A slide switch sits in the tail of a toy vehicle. Design the piece that holds it down and keeps its tags and two 1 mm leads out of reach.

Datum: the centre of the switch, on the face it rests on, Z up. The switch has a plate 5.8 (X) x 19.5 (Y) x 0.4, a body 5.8 x 10.4 that rises to 4.2, and tags that rise to 6. Its lugs have holes at Y ±7.5. A plastic peg fills the one at -7.5 and rises to Z 1.5. Below the one at +7.5 is a boss for a 2.2 x 6.5 thread-forming screw with a 4.2 head.

The leads leave towards +X and go through a wall that lies between X 18 and 21. Its slot is centred on Y 1.5, 5.2 wide, open at the top, with its foot at Z 1.8. Between the switch and that wall, from X 8 to 21 and Y -9 to 3, the housing of a roller rises to Z 1.5. Another wall stands beyond the screw, at Y 10.2. A thumb pushes the switch along Y. Quantity: 100,000 yearly.

With a single screw at one lug, the cover has to press on the other lug as well. It is an ABS moulding, open at the bottom, so it draws from a plain two-part mould.

A box 8.8 mm wide and 8.1 high stands over the switch, with a 1.2 mm roof. Inside it is 6.2 mm wide and 6.9 high, which clears the 5.8 mm body and the tags. Its end wall lands on the switch's plate beyond the peg. At the other end a foot 1.5 mm thick takes the screw. If foot and end wall both ended at Z 0.4, tightening would clamp only the screw's lug, and the end wall would merely touch the other. So a lip 6 mm wide carries the end wall 0.2 mm lower, to Z 0.2, and the screw pulls it down on its lug. Raising the foot instead would tip the duct onto the slot's foot, which lies only 0.1 mm below it. The box is open towards the screw, which leaves room for the head.

A duct 5 mm wide carries the leads out to X 19.5, into the wall's slot. Its underside rises to Z 1.9 by X 7, to pass over the roller's housing and the slot's foot. The channel inside is 2.6 mm wide, enough for two 1 mm leads side by side.

CAD program (CadQuery, mm):

```python
"""Switch cover. It holds the switch down by both lugs, and hides its tags and leads."""

import cadquery as cq

DRAFT = 0.75
RIB = 1.2
CLEAR_D = 2.5
WELL_FLOOR = 1.5
SWITCH_PITCH = 15
SWITCH_PLATE = 0.4
END_PRESS = 0.2                             # the end wall reaches this much lower than the foot, so that the screw pulls it down on its lug
COVER_H, DUCT_Y, DUCT_W, DUCT_Z, DUCT_L = 8.5, 1.5, 5, 1.9, 19.5   # the switch's cover, with a duct for its leads


def box(x0, x1, y0, y1, z0, z1, draft=0, radius=0):
    """A block, drawn at z0, that narrows towards z1."""
    outline = cq.Sketch().rect(x1 - x0, y1 - y0)
    if radius:
        outline = outline.vertices().fillet(radius)
    return (
        cq.Workplane("XY", origin=((x0 + x1) / 2, (y0 + y1) / 2, z0))
        .placeSketch(outline)
        .extrude(z1 - z0, taper=draft)
    )


def cover_room():
    """The hollow of the switch's cover, drawn about the switch; it is open towards the screw."""
    top = COVER_H - RIB
    return box(-3.1, 3.1, -8.8, 5.3, -1, top, DRAFT).union(
        box(0, DUCT_L + 1, DUCT_Y - DUCT_W / 2 + RIB, DUCT_Y + DUCT_W / 2 - RIB, -1, top - 0.2, DRAFT)
    )


cover = box(-4.4, 4.4, -10.1, 5, SWITCH_PLATE, COVER_H, DRAFT, 0.8)
cover = cover.union(box(-4.35, 4.35, 3.5, 9.9, SWITCH_PLATE, SWITCH_PLATE + WELL_FLOOR, DRAFT, 0.8))
cover = cover.union(box(-3, 3, -10, -8, SWITCH_PLATE + 1, SWITCH_PLATE - END_PRESS, DRAFT))   # the end wall's lip; the hollow trims its inner side

duct = (
    cq.Workplane("XZ")
    .polyline([(0, 0), (5, 0), (7, DUCT_Z), (25, DUCT_Z), (25, 10), (0, 10)])
    .close()
    .extrude(10, both=True)
    .intersect(box(0, DUCT_L, DUCT_Y - DUCT_W / 2, DUCT_Y + DUCT_W / 2, SWITCH_PLATE, COVER_H - 0.2, DRAFT))
)
screw_hole = cq.Workplane("XY").center(0, SWITCH_PITCH / 2).circle(CLEAR_D / 2).extrude(3)

result = cover.union(duct).cut(cover_room()).cut(screw_hole)
```
